A lamp unit on top of a mask aligner's microscope feeds two fibre light guides from one halogen bulb. It needs a housing that lifts off without tools.

Heights count from the tops of four rubber sleeves on which it rests, positions from their centre.

- Sleeves: 14 mm in diameter at the top, at ±60 mm sideways and ±40 mm front to back. A 5 mm pin rises 26 mm out of each.
- Light outlets: left and right, M20 x 1 necks with outside flanges, 42.5 mm high, 8 mm forward. Each flange face must lie 53 mm from the bulb's axis.
- Bulb holder: 26 mm in diameter, held by two M3 screws, 9 mm in front of its axis and 9 mm behind. The light axis is 31.5 mm above its foot.
- Separate sheet covers close front and back. The back one carries a 60 x 60 x 25 mm fan that blows outward.
- Power socket: 16 mm, with a 31 mm flange and three M2.5 screws on a 25 mm circle, on the left.
- A clip for the light guides hangs underneath on an M4 cross-recess screw, 41 mm back. The guides are clipped to the microscope too.
- Heat: 50 W. Outside under 60 °C.
- 30 a year.

The bulb and both outlets must line up, so one stiff piece carries them. It is a rectangular tube, 106 x 130 mm and 93 mm deep, open to front and back, milled from solid aluminium 6061-T6 and painted white. Thirty a year wouldn't repay an extrusion die.

The 106 mm width puts each flange face 53 mm from the bulb. The floor is 11 mm thick, which lifts the holder's foot so that its light axis meets the outlets: 11 + 31.5 = 42.5 mm. Floor and roof also take the covers' M3 threads in their edges. The side walls are 6 mm.

Inside corners have 9 mm radii, so an 18 mm cutter can hollow the tube from both ends, 46.5 mm deep each.

Strips 6 mm thick stick out at the foot. Their 5.5 mm holes drop over the pins, and the case lifts off them by hand. With a cross-recess screw in the clip underneath, though, the light guides would tie it to the microscope until someone fetched a screwdriver. The clip's designer is therefore asked for a knurled M4 x 8 thumb screw with a 14 mm head instead. The clip's foot is 2.4 mm thick, which leaves 8 - 2.4 = 5.6 mm of thread in the floor. The guides' ends and the power plug come out by hand too.

Seven slots in the roof, 44 x 4 mm, let cooling air in. At an assumed 19 m³/h, 50 W warms it by 50/(19/3600 x 1.2 x 1005) = 8 K. The surface temperature is still to be tested.

CAD program (OpenSCAD, mm):

```openscad
// Illuminator case.

$fn = 96;

eps = 0.05;

CLEAR_5 = 5.5;  // ISO 273 medium, M5
BULB_HOLDER_SCREWS = [-9, 9];
PAIR_CLIP = [0, 41];  // takes an M4 x 8 thumb screw from below
LIGHT_W = 106;
LIGHT_D = 93;
LIGHT_H = 130;
LIGHT_WALL = 6;
LIGHT_FLOOR = 11;
LIGHT_LEGS = [60, 40];
LIGHT_SCREWS_X = 46;
LIGHT_SCREWS_Z = [6, 124];
LIGHT_PORT_Y = -8;
LIGHT_PORT_Z = 42.5;
LIGHT_SOCKET_Y = 12;
LIGHT_SOCKET_Z = 102;
LIGHT_SOCKET_SCREWS_D = 25;
ROOF_VENT_L = 44;
ROOF_VENT_W = 4;
ROOF_VENT_Y = [-21 : 7 : 21];
FOOT_L = 133;
FOOT_W = 13;
FOOT_H = 6;

// A hole down from z = 0; a through hole also clears the far face.
module drill(d, depth, through = true) {
    low = depth + (through ? eps : 0);
    translate([0, 0, -low])
        cylinder(d = d, h = low + eps);
}

module body() {
    translate([-LIGHT_W / 2, -LIGHT_D / 2, 0])
        cube([LIGHT_W, LIGHT_D, LIGHT_H]);
    for (side = [-1, 1])
        translate([-FOOT_L / 2, side * (LIGHT_D - FOOT_W) / 2 - FOOT_W / 2, 0])
            cube([FOOT_L, FOOT_W, FOOT_H]);
}

// The chamber, open at the front and back.
module chamber() {
    translate([0, 0, LIGHT_H / 2])
        rotate([90, 0, 0])
            linear_extrude(LIGHT_D + 2 * eps, center = true)
                offset(r = 9) offset(delta = -9)
                    square([LIGHT_W - 2 * LIGHT_WALL, LIGHT_H - 2 * LIGHT_FLOOR], center = true);
}

module socket_holes() {
    drill(16.2, LIGHT_WALL);
    for (k = [0 : 2])
        rotate([0, 0, -90 + k * 120])
            translate([LIGHT_SOCKET_SCREWS_D / 2, 0, 0])
                drill(2.5, LIGHT_WALL);
}

module roof_vent() {
    hull()
        for (side = [-1, 1])
            translate([side * (ROOF_VENT_L - ROOF_VENT_W) / 2, 0, 0])
                drill(ROOF_VENT_W, LIGHT_FLOOR);
}

difference() {
    body();
    chamber();

    for (side = [-1, 1]) {
        // screws in the front and back faces
        for (x = [-LIGHT_SCREWS_X, LIGHT_SCREWS_X], z = LIGHT_SCREWS_Z)
            translate([x, side * LIGHT_D / 2, z])
                rotate([-90 * side, 0, 0])
                    drill(3, 9, through = false);
        // ports in the side walls
        translate([side * LIGHT_W / 2, LIGHT_PORT_Y, LIGHT_PORT_Z])
            rotate([0, 90 * side, 0])
                drill(20, LIGHT_WALL);
    }

    for (x = [-1, 1], y = [-1, 1])
        translate([x * LIGHT_LEGS[0], y * LIGHT_LEGS[1], FOOT_H])
            drill(CLEAR_5, FOOT_H);

    translate([PAIR_CLIP[0], PAIR_CLIP[1], LIGHT_FLOOR])
        drill(4, LIGHT_FLOOR);

    translate([-LIGHT_W / 2, LIGHT_SOCKET_Y, LIGHT_SOCKET_Z])
        rotate([90, 0, -90])
            socket_holes();

    for (y = ROOF_VENT_Y)
        translate([0, y, LIGHT_H])
            roof_vent();

    for (y = BULB_HOLDER_SCREWS)
        translate([0, LIGHT_PORT_Y + y, LIGHT_FLOOR])
            drill(3, LIGHT_FLOOR);
}
```
